- Guides one corner of a crib's sliding side panel on a fixed vertical rod. There are four corners, hence 4,000 a year.
- Panel: its rail is 59 mm high and 18 mm thick. Take the rail's end and rear face as datums.
- Rod: 8 mm steel, its axis 12 mm beyond the rail's end and 9 mm in front of the rear face.
- A fixed end wall stands 33 mm beyond the rail's end, and a fixed board 15 mm behind the rear face.
- The two lower corners also hold a felt pad, 14 x 14 x 6 mm, squeezed about 1 mm against the rod to slow the panel.
- Lowered, the lower corners land on 16 mm sleeves round the rods.
- Loads: 135 N pushing the panel outward at an upper corner; 180 N down at a lower one.
- Hand-driven, indoors, no lubrication.

The shape is a hollow block beside the rail's end, with a 4 mm flange reaching 34 mm behind the rail. Two screws through the flange hold it, out of sight from the front. It is symmetrical about its middle height, so one moulding fits all four corners.

I mould it in glass-filled nylon, which is stiff and runs dry on steel. The block is 30 mm wide, 3 mm short of the end wall. Two pockets open to the rear core it out to 3 mm outer walls, with 0.75 degrees of draft.

The rod passes through 9 mm holes in the top and bottom walls. These make two guides about 58 mm apart, which resist tilting better than one short bore. At 135 N they see 135 / (2 x 3 x 8) = 2.8 MPa. A slide in the mould forms the holes.

The pocket's wall stands about 5 mm from the rod's surface, so a 6 mm felt pad stuck there is squeezed by the wanted 1 mm.

CAD program (CadQuery, mm):

```python
"""Slider. A cap on the rail's end, open to the rear, where its flange lies behind the rail; z = 0 is the rail's rear face."""

import cadquery as cq

SIDES = (-1, 1)
BOARD = 18
DROP = (1148, 430)
ROD_X = 586
SLIDER, SLIDER_WALL, SLIDER_DRAFT = (30, 61), 3, 0.75
FLANGE, FLANGE_THICK, FLANGE_SCREW, EYE_D, POCKETS = 34, 4, (11, 17), 9, ((11, 16), (24, 6))


def rounded(width, height, radius):
    """A rectangle with rounded corners."""
    return cq.Sketch().rect(width, height).vertices().fillet(radius)


flange = (
    cq.Workplane("XY", origin=((SLIDER[0] - FLANGE) / 2, 0, -FLANGE_THICK))
    .placeSketch(rounded(SLIDER[0] + FLANGE, SLIDER[1], 2))
    .extrude(FLANGE_THICK)
)
cap = (
    cq.Workplane("XY", origin=(SLIDER[0] / 2, 0, 0))
    .placeSketch(rounded(*SLIDER, 2))
    .extrude(BOARD + 1, taper=SLIDER_DRAFT)
)
part = flange.union(cap).faces(">Z").edges().fillet(1.5)

for x, wide in POCKETS:  # cored out
    pocket = (
        cq.Workplane("XY", origin=(x, 0, -FLANGE_THICK))
        .placeSketch(rounded(wide, SLIDER[1] - 2 * SLIDER_WALL, 1.5))
        .extrude(FLANGE_THICK + BOARD + 1 - SLIDER_WALL, taper=SLIDER_DRAFT)
    )
    part = part.cut(pocket)

screws = (
    cq.Workplane("XY")
    .pushPoints([(-FLANGE_SCREW[0], s * FLANGE_SCREW[1]) for s in SIDES])
    .circle(2)
    .extrude(-FLANGE_THICK)
)
eye = (
    cq.Workplane("XZ", origin=(ROD_X - DROP[0] / 2, 0, BOARD / 2))
    .circle(EYE_D / 2)
    .extrude(SLIDER[1], both=True)
)

result = part.cut(screws).cut(eye)
```
